- Task: holds the bush at one end of a hand-brake screw, and takes the screw's thrust.
- Bush: flanged bronze, 30 mm bore, 38 mm outside, 16 mm long below a lip of 46 mm diameter and 4 mm thickness. It is pressed in.
- Mounted on the outer face of a welded 15 mm bracket plate. The plate has a 51 mm hole around the screw, and M12 threads 45 mm either side of it.
- The screw passes through two such plates. After welding their holes don't line up exactly, yet the screw must turn freely.
- Thrust: up to 8.4 kN, pushing this part away from the plate.
- Dust, hand speed. 160 a year.

If the bushes sat in the welded plates, the screw would bind. A separate flange avoids this. Its two 13.5 mm holes leave 0.75 mm all round the M12 bolts, so it centres itself on the screw before they are tightened.

It is laser-cut from 20 mm S235, about 123 x 75 mm, in an oval that puts steel only round the bore and the bolts. The 38 mm bore is then milled to the bush's fit. A 1 mm lead-in on the plate side starts the bush.

The bush goes in from that side, so the thrust seats its lip on the flange, and the lip lies free in the plate's 51 mm hole. Each bolt takes 4.2 kN. At most this bends the section through the bore with 4.2 x 45 = 189 N m. On 2,480 mm³ that is 76 MPa.

The model, in FreeCAD:

```python
"""Bearing flange."""

import math

import FreeCAD as App
import Part
from FreeCAD import Vector

GUIDE_T = 20
FLANGE_BOLT = 45
FLANGE_BORE = 38
CLEAR = {3: 3.4, 4: 4.5, 5: 5.5, 6: 6.6, 8: 9, 10: 11, 12: 13.5, 14: 16, 16: 17.5, 20: 22, 24: 26}
SIDES = (-1, 1)


def bore(d, z0, z1, u=0, v=0):
    return Part.makeCylinder(d / 2, z1 - z0, Vector(u, v, z0))


def lead_in(d, z, way=1):
    """A 1 mm chamfer on the mouth of a bore along z, in the face that looks that way."""
    return Part.makeCone(d / 2 + 1, d / 2, 1, Vector(0, 0, z), Vector(0, 0, -way))


def outline(points, z):
    """A face at height z through corners (u, v, radius), each one rounded."""
    corners = [Vector(u, v, z) for u, v, r in points]
    arcs = []
    for i, (u, v, r) in enumerate(points):
        corner = corners[i]
        back = (corners[i - 1] - corner).normalize()
        ahead = (corners[(i + 1) % len(corners)] - corner).normalize()
        half = back.getAngle(ahead) / 2
        reach = r / math.tan(half)
        middle = corner + (back + ahead).normalize() * (r / math.sin(half) - r)
        arcs.append((corner + back * reach, middle, corner + ahead * reach))

    edges = []
    for i, (start, middle, end) in enumerate(arcs):
        edges.append(Part.Arc(start, middle, end).toShape())
        edges.append(Part.LineSegment(end, arcs[(i + 1) % len(arcs)][0]).toShape())
    return Part.Face(Part.Wire(edges))


seat = FLANGE_BORE
bolt = FLANGE_BOLT
hole = CLEAR[12]

tip, waist = bolt + 2.6 * hole, seat / 2 + 23
profile = outline([(-tip, 0, 16), (0, -waist, 34), (tip, 0, 16), (0, waist, 34)], -GUIDE_T / 2)
flange = profile.extrude(Vector(0, 0, GUIDE_T))
flange = flange.cut(bore(seat, -GUIDE_T, GUIDE_T))
flange = flange.cut(lead_in(seat, GUIDE_T / 2))
for side in SIDES:
    flange = flange.cut(bore(hole, -GUIDE_T, GUIDE_T, side * bolt))

result = flange.removeSplitter()
Part.show(result)
```
